In a parallelogram lifting arm, two lower links keep the elbow upright. At each end of the pair, one axle carries both links. The same axle has to serve two places. Distances are from the arm's middle plane.

- Mast: hollow section, outer faces at ±85 mm, 6 mm wall.
- Elbow bracket: hollow section, outer faces at ±80 mm, 5 mm wall.
- Links: rod ends with a 25 mm bore, centred at ±122 mm. The ball is 31 mm wide with end faces 29.7 mm across; the eye round it is 60 mm in diameter and 22 mm wide. The eye must be free to tilt a little.
- Each rod end pushes or pulls with up to 12 kN, square to the axle.
- Rod ends must come off for service, and the ball must not turn on the axle.
- 60 a year.

Each link hangs outside its wall, so the axle is a cantilever on both sides. One bar right through both walls takes that without relying on a single wall. The body is 39.7 mm, turned from bright S355 bar and welded into 40 mm holes. At the bracket it sees 12,000 × 42 / 6,140 = 82 MPa.

The ends step down to 24.97 mm for the rod ends. The shoulder lies 15.5 mm from the load, so the pin's root sees 12,000 × 15.5 / 1,530 = 122 MPa. A 1 mm fillet eases the corner.

A 4 mm chamfer on the body brings the shoulder's face down to 31.7 mm. That just backs the ball and leaves the eye room to tilt. Each pin ends 0.5 mm short of the ball's outer face, so a washer and an M10 screw clamp the ball. The screw's drilled hole stops about 5 mm before the shoulder and leaves the highest-stressed section solid. The pins are masked for painting.

The part in OpenSCAD (millimetres):

```openscad
/* Link axle. */

$fn = 96;

LINK_Y = 122;
LINK_AXLE_D = 39.7;
ROD_END = [25, 24, 2, 31, 22, 60, 42.9, 94, 57];
eps = 0.01;

LINK_SHOULDER = LINK_Y - ROD_END[3] / 2;
LINK_AXLE_END = LINK_Y + ROD_END[3] / 2 - 0.5;

pin = ROD_END[0] - 0.03;
pin_chamfer = 0.8;
pin_fillet = 1;
shoulder_chamfer = 4;

thread_d = 10;
thread_pitch = 1.5;
thread_depth = 20;

// Half section of one end, from the shoulder to the axis, as [radius, z].
end_profile = concat(
    [
        [LINK_AXLE_D / 2, LINK_SHOULDER - shoulder_chamfer],
        [LINK_AXLE_D / 2 - shoulder_chamfer, LINK_SHOULDER]
    ],
    [for (i = [0 : 16])
        let (a = 270 - 90 * i / 16)
        [pin / 2 + pin_fillet * (1 + cos(a)), LINK_SHOULDER + pin_fillet * (1 + sin(a))]],
    [
        [pin / 2, LINK_AXLE_END - pin_chamfer],
        [pin / 2 - pin_chamfer, LINK_AXLE_END],
        [0, LINK_AXLE_END]
    ]
);

module axle() {
    last = len(end_profile) - 1;
    rotate_extrude()
        polygon(concat(
            end_profile,
            [for (i = [last : -1 : 0]) [end_profile[i][0], -end_profile[i][1]]]
        ));
}

// Blind tapped hole, down from z = 0.
module blind_tap(d, pitch, depth) {
    // Tap drill and its depth for a blind thread.
    core_d = d - pitch;
    core_depth = depth + ceil(2 * pitch);
    rotate_extrude()
        polygon([
            [0, eps],
            [0, -core_depth - 0.3 * core_d],
            [core_d / 2, -core_depth],
            [core_d / 2, -depth],
            [d / 2, -depth],
            [d / 2, eps]
        ]);
}

difference() {
    axle();
    for (a = [0, 180])
        rotate([a, 0, 0])
            translate([0, 0, LINK_AXLE_END])
                blind_tap(thread_d, thread_pitch, thread_depth);
}
```
